- The arm that holds the tilt motor of an aircraft's camera turret; 12 a year.
- Datum: the crossing of the pan and tilt axes; x outward along the tilt axis, z up.
- Drum: turns beside the arm, with a flat side at x 33.
- Motor: 46 mm across, from x 33 to 55. Its inner end turns with the drum. The arm holds its outer end by four M3 screws on a 30 mm circle, put in from outside.
- Crown above: flat underside at z 77, M3 screws from above at x 48, y ±30. Its lead channel is 10 mm wide and reaches x 58.
- The motor's two 3 mm leads leave the top of its side at x 50 and go up into that channel.
- Room: within 80 mm of the pan axis.
- Loads: 12 N of weight at 4 g, 0.3 N m of torque. Wind and spray.

The arm has to be a smooth fairing outside and a motor mount inside. Powder-printed PA12 gives both in one hollow piece, and it is painted.

The outside is part of a cylinder of 76 mm radius that ends below in part of a ball, so the turret stays round to the wind as it pans. The shell is 1.8 mm thick. The inner face is 2.5 mm and stands 1 mm from the drum, a gap narrow enough to keep out most spray.

A cup of 49 mm bore surrounds the motor with 1.5 mm of air, since part of the motor turns. Its 3 mm floor takes the motor's fixed end. Four tubes lead from the outside to that floor, so the screw heads are sunk and can be reached with a key.

Two blocks under the crown hold heat-set M3 inserts. A slot in the cup and an opening in the top let the leads up to the channel. The slot runs out through the inner face, because the leads stand out of the motor's side as it goes in. Behind a closed mouth they couldn't get to the slot: even with the motor pushed against the far side they would have 3 mm, their own thickness, and no room to bend. The top opening also lets the loose powder out of the hollow. Spray that gets in by the slot or the top would stand in the hollow's foot, so a 4 mm hole drains it through the bottom of the shell, beside the inner face, where the hollow is lowest.

The part in OpenSCAD (millimetres):

```openscad
// Motor cheek.

$fn = 96;
BODY_FN = 180;
eps = 0.01;

CLEAR_M3 = 3.4;
INSERT_D = 4;
INSERT_HOLE = 8;
TURRET_R = 76;
DRUM_X = 33;
YOKE_Z = 77;
CHEEK_X = 34;
CHEEK_SCREWS = [48, 30];
GIMBAL_D = 46;
GIMBAL_H = 22;
GIMBAL_CIRCLE = 30;

base = DRUM_X + GIMBAL_H;
screws = circle_of(GIMBAL_CIRCLE);

function circle_of(d, count = 4, first = 45) =
    [for (k = [0 : count - 1]) let (a = first + 360 * k / count) d / 2 * [cos(a), sin(a)]];

module block(x0, x1, y0, y1, z0, z1) {
    translate([x0, y0, z0])
        cube([x1 - x0, y1 - y0, z1 - z0]);
}

module post(d, x, y, z0, z1) {
    translate([x, y, z0])
        cylinder(d = d, h = z1 - z0);
}

module cross_rod(d, y, z, x0, x1) {
    translate([x0, y, z])
        rotate([0, 90, 0])
            cylinder(d = d, h = x1 - x0);
}

module at_cheek_screws() {
    for (side = [1, -1])
        translate([CHEEK_SCREWS[0], side * CHEEK_SCREWS[1], YOKE_Z])
            children();
}

// A cylinder with a round bottom, kept from x outwards.
module body(radius, x, top) {
    step = 360 / BODY_FN;
    intersection() {
        rotate_extrude($fn = BODY_FN)
            polygon(concat(
                [[0, top], [radius, top]],
                [for (i = [0 : BODY_FN / 4]) radius * [cos(i * step), -sin(i * step)]]
            ));
        block(x, 99, -99, 99, -99, 99);
    }
}

// One arm of the yoke, at +x. Its children stay solid inside the shell.
module cheek() {
    difference() {
        body(TURRET_R, CHEEK_X, YOKE_Z);
        difference() {
            body(TURRET_R - 1.8, CHEEK_X + 2.5, YOKE_Z - 2.5);
            at_cheek_screws()
                block(CHEEK_X - CHEEK_SCREWS[0], 6, -6, 6, -11, 0);
            children();
        }
        at_cheek_screws()
            post(INSERT_D, 0, 0, -INSERT_HOLE, eps);
        block(42, 58, -14, 14, YOKE_Z - 4, YOKE_Z + 1);
    }
}

difference() {
    cheek() {
        cross_rod(GIMBAL_D + 7, 0, 0, 0, base + 3);
        for (p = screws)
            cross_rod(10, p[0], p[1], base, 99);
    }
    cross_rod(GIMBAL_D + 3, 0, 0, 0, base);
    block(DRUM_X, base, -5, 5, 0, 32);  // the leads' slot is open at the cup's mouth
    post(4, 39, 0, -TURRET_R, -50);  // drain
    for (p = screws) {
        cross_rod(CLEAR_M3, p[0], p[1], 0, 99);
        cross_rod(6.5, p[0], p[1], base + 3, 99);
    }
}
```
